Four of these carry wheel loads from the chassis floor of a delivery robot up to the plate under its cabinet; that makes 800 a year. The floor is 4 mm steel with its top 44 mm above the ground, and the plate is 6 mm aluminium with its underside at 244 mm. Both have clearance holes for M6 screws, 218 mm to each side of the robot's middle and 165 mm ahead of and behind the axle. A suspension pin ends 203 mm from the middle, and the floor's edge is at 252 mm. When a caster strikes a sill, up to 3,100 N presses along the post. The place is dry and enclosed.

The gap fixes the length at 200 mm; what remains is a strut that can be screwed from both ends. I saw it from 20 mm round 6061 bar, face the ends and tap them M6. Bar needs no machining on its outside.

Around the thread the section is 286 mm², so 3,100 N gives 11 MPa. The bar would yield, at over 60 kN, before it buckled, so strength doesn't set the diameter. It gives a broad, square seat on both sheets and still stands 5 mm clear of the suspension pin. The threads are 16 mm deep, which takes a 16 mm screw through the floor and a 20 mm one through the plate without bottoming. The ends have 0.5 mm chamfers.

The model, in build123d:

```python
"""Well post. Takes the suspension's load from the chassis floor up to the plate under the cabinet.
The post stands on z = 0, which is the top of the floor, 44 mm above the ground; FLOOR_Z and BASE_Z are heights above the ground."""

from build123d import *

CHASSIS_T = 4
FLOOR_Z = 40
BASE_Z = 244
POST_D = 20
ON_FLOOR = (Align.CENTER, Align.CENTER, Align.MIN)
UP = (0, 0, 1)
DOWN = (0, 0, -1)
PITCH = {3: 0.5, 4: 0.7, 5: 0.8, 6: 1, 8: 1.25}


def aim(at, way):
    """A place whose z points that way."""
    return Plane(origin=at, z_dir=way).location


def holes(places, d, depth=None):
    with Locations(*places):
        Hole(d / 2, depth)


def blind_threads(places, d, depth):
    holes(places, d, depth)
    holes(places, d - PITCH[d], depth + 3 * PITCH[d])


WELL_Z = FLOOR_Z + CHASSIS_T


def post(d, length, thread, depth):
    """Round bar, tapped at both ends."""
    with BuildPart() as bar:
        Cylinder(d / 2, length, align=ON_FLOOR)
        chamfer(bar.edges().filter_by(GeomType.CIRCLE), 0.5)
        blind_threads([aim((0, 0, 0), DOWN), aim((0, 0, length), UP)], thread, depth)
    return bar.part


WELL_POST = (POST_D, BASE_Z - WELL_Z, 6, 16)

result = post(*WELL_POST)
```
